In a robot's wheel hub, three planet gears turn on fixed pins between a gear plate and a carrier. The pins alone hold the carrier, and the carrier supports one of the wheel's bearings. Heights are from the gear plate's face toward the carrier.

- Gear plate: aluminium, 7 mm thick, with a reamed 10 mm hole.
- Carrier: aluminium, 6 mm thick, with a reamed 10 mm hole. Its near face must stand at 13.5 mm.
- Planet bearing: 12 × 28 × 8 mm, from 4.5 to 12.5 mm. Its inner ring stands still.
- The planet gear reaches down to 2.5 mm and has a 24 mm hole below its bearing.
- Loads: 1.0 kN sideways from the planet at peak torque, 8.5 mm up, and 0.24 kN sideways from the carrier.
- There is no room for nuts or screw heads at either end.
- 720 a year.

With no room for fasteners, both ends are pressed in: 10.03 mm in 10 mm holes, 7 mm long in the plate and 6 mm in the carrier.

Between them, each step sets a height. A 16 mm collar stands on the gear plate and carries the bearing's inner ring at 4.5 mm, clear of the gear's 24 mm hole. The 12 mm journal is 9 mm long for an 8 mm bearing. The carrier therefore stops on the journal's end at 13.5 mm and cannot pinch the bearing.

Taken as a plain cantilever, the pin bends at the plate with 1.0 × 8.5 + 0.24 × 16.5 = 12.5 N m. On a 10 mm section that is 127 MPa, and the carrier's grip lowers it. Tempered 42CrMo4 has ample reserve. All steps are round, so the pin is turned from bar, parted off, and its foot finished in a collet.

The model, in CadQuery:

```python
"""Planet pin. The gear plate's face toward the carrier, from which the brief counts heights, lies at z = 17.5."""

import cadquery as cq

GEAR_PLATE_ZS = (10.5, 17.5)
CARRIER_ZS = (31, 37)
PLANET_PIN_D = 10
PLANET_BEARING_Z = 22
BEARINGS = {"6001": (12, 28, 8)}
PRESS = 0.03
JOURNAL = {size: bore + 0.005 for size, (bore, _, _) in BEARINGS.items()}  # k5, for a pressed inner ring


def make_planet_pin():
    return (
        cq.Workplane("XY", origin=(0, 0, GEAR_PLATE_ZS[0]))
        .circle((PLANET_PIN_D + PRESS) / 2)
        .extrude(GEAR_PLATE_ZS[1] - GEAR_PLATE_ZS[0])
        .faces("<Z").edges().chamfer(0.5)
        .faces(">Z").workplane()
        .circle(16 / 2)
        .extrude(PLANET_BEARING_Z - GEAR_PLATE_ZS[1])
        .faces(">Z").workplane()
        .circle(JOURNAL["6001"] / 2)
        .extrude(CARRIER_ZS[0] - PLANET_BEARING_Z)
        .faces(">Z").edges().chamfer(0.3)
        .faces(">Z").workplane()
        .circle((PLANET_PIN_D + PRESS) / 2)
        .extrude(CARRIER_ZS[1] - CARRIER_ZS[0])
        .faces(">Z").edges().chamfer(0.5)
    )


result = make_planet_pin()
```
